In a micro servo the last pinion drives the output wheel and so carries the largest tooth force of the train, 47 N at stall. Take z = 0 at its lower end: a nylon wheel, 1.5 mm wide, is to be fixed round it from there and brings in 74 mN m, and the 26-tooth output wheel (module 0.353, which is 72 diametral pitch, 25 degrees, addendum 0.9, shift -0.1, teeth thickened by 0.15 module, 0.02 mm backlash) lies between z = 1.8 and 5.0 on 6.0 mm centres. The pinion turns at up to 360 rpm on a fixed steel pin of 0.98 mm, greased, under a plastic face at z = 5.15; 100,000 are made a year.

Centres of 6.0 mm leave eight teeth, only 3.5 mm over their tips, for the highest load in the train. I make them in brass, cut from drawn pinion rod, so turning and drilling are the only machining.

The lower 1.5 mm is turned down to 2.8 mm. That leaves the feet of the teeth, 0.35 mm high, as splines for the nylon moulded round them. At stall 74 mN m puts about 7.5 N on each, or 14 MPa.

Full teeth run from z = 1.5 to 5.0 and cover the output wheel's whole width. A collar 2.0 mm across stands 0.1 mm above them, so the tooth ends never rub on the face above, and end play there is 0.05 mm. The bore is 1.0 mm, for 0.02 mm of play on the pin, with 0.55 mm of brass under the roots.

The part in build123d (millimetres):

```python
"""Gear 3 pinion."""

from collections import namedtuple
from math import acos, cos, pi, radians, sin, tan
from build123d import *

Mesh = namedtuple("Mesh", "module pinion wheel shift addendum swell backlash undercut", defaults=[0])
MESH_4 = Mesh(25.4 / 72, 8, 26, 0.1, 0.9, 0.15, 0.02, 0.03)  # 72 diametral pitch
PRESSURE_ANGLE, TIP_GAP = 25, 0.05
WHEEL_1_W, WHEEL_2_W, WHEEL_3_W, WHEEL_4_W = 0.7, 1.1, 1.5, 3.2
WHEEL_GAP = 0.3
END_PLAY = 0.05
WELL_Z = 14
GEAR_1_Z = WELL_Z + WHEEL_GAP
GEAR_2_Z = GEAR_1_Z + WHEEL_1_W + WHEEL_GAP
GEAR_3_Z = GEAR_2_Z + WHEEL_2_W + WHEEL_GAP
OUTPUT_Z = GEAR_3_Z + WHEEL_3_W + WHEEL_GAP
PIN_BORE = 1
BORE_LEAD_IN = 0.1
STUB_D, PINION_3_COLLAR_D = 2.8, 2
STOP_GAP = 0.15
CEILING_Z = OUTPUT_Z + WHEEL_4_W + STOP_GAP
PINION_3_L = CEILING_Z - GEAR_3_Z - END_PLAY
UP = (Align.CENTER, Align.CENTER, Align.MIN)


def level(z, x=0):
    return Plane(origin=(x, 0, z))


def polar(radius, angle):
    return radius * cos(angle), radius * sin(angle)


def tip_radius(mesh, wheel):
    return mesh.module * ((mesh.wheel / 2 - mesh.shift if wheel else mesh.pinion / 2 + mesh.shift) + mesh.addendum)


def gear_sketch(mesh, wheel, z=0):
    """The wheel or the pinion of a mesh: involute teeth with full round roots, one tooth on +x."""
    teeth, shift, swell = (mesh.wheel, -mesh.shift, mesh.swell) if wheel else (mesh.pinion, mesh.shift, -mesh.swell)
    alpha, step = radians(PRESSURE_ANGLE), 2 * pi / teeth
    base = mesh.module * teeth / 2 * cos(alpha)
    tip = tip_radius(mesh, wheel)
    root = tip - 2 * mesh.addendum * mesh.module - TIP_GAP - (0 if wheel else mesh.undercut)
    thickness = pi / 2 + 2 * shift * tan(alpha) + swell - mesh.backlash / mesh.module / 2

    def roll(radius):
        return acos(min(base / radius, 1))

    def half(radius):
        return thickness / teeth + tan(alpha) - alpha - tan(roll(radius)) + roll(radius)

    # The flank's foot, where the root's round runs into it without a notch
    foot = max(base, root)
    for _ in range(12):
        gap = step / 2 - half(foot)
        foot = max(base, root * cos(roll(foot) + gap) / (cos(roll(foot)) - sin(gap)))

    # A wheel's flank is one arc through points of its involute and a pinion's two
    flank = [foot + (tip - foot) * part for part in ((0, 0.5, 1) if wheel else (0, 0.1, 0.3, 0.65, 1))]
    with BuildSketch(level(z)) as outline:
        with BuildLine():
            for k in range(teeth):
                rising = [polar(r, k * step - half(r)) for r in flank]
                falling = [polar(r, k * step + half(r)) for r in reversed(flank)]
                points = [*rising, polar(tip, k * step), *falling, polar(root, (k + 0.5) * step), polar(foot, (k + 1) * step - half(foot))]
                for first in range(0, len(points) - 1, 2):
                    ThreePointArc(*points[first:first + 3])
        make_face()
    return outline.sketch


def turned_sketch(*points):
    """Half a section (radius, height), to be revolved about z."""
    with BuildSketch(Plane.XZ) as outline:
        Polygon(*points, align=None)
    return outline.sketch


def bore_sketch(diameter, length):
    """Half the section of a through bore with a lead-in at its lower mouth."""
    r = diameter / 2
    return turned_sketch((0, 0), (r + BORE_LEAD_IN, 0), (r, BORE_LEAD_IN), (r, length), (0, length))


def stub_sketch():
    """The last pinion's teeth, turned down to key its wheel."""
    with BuildSketch() as outline:
        add(gear_sketch(MESH_4, False))
        Circle(STUB_D / 2, mode=Mode.INTERSECT)
    return outline.sketch


with BuildPart() as pinion:
    extrude(stub_sketch(), amount=WHEEL_3_W)
    extrude(gear_sketch(MESH_4, False, WHEEL_3_W), amount=WHEEL_GAP + WHEEL_4_W)
    Cylinder(PINION_3_COLLAR_D / 2, PINION_3_L, align=UP)
    revolve(bore_sketch(PIN_BORE, PINION_3_L), Axis.Z, mode=Mode.SUBTRACT)

result = pinion.part
```
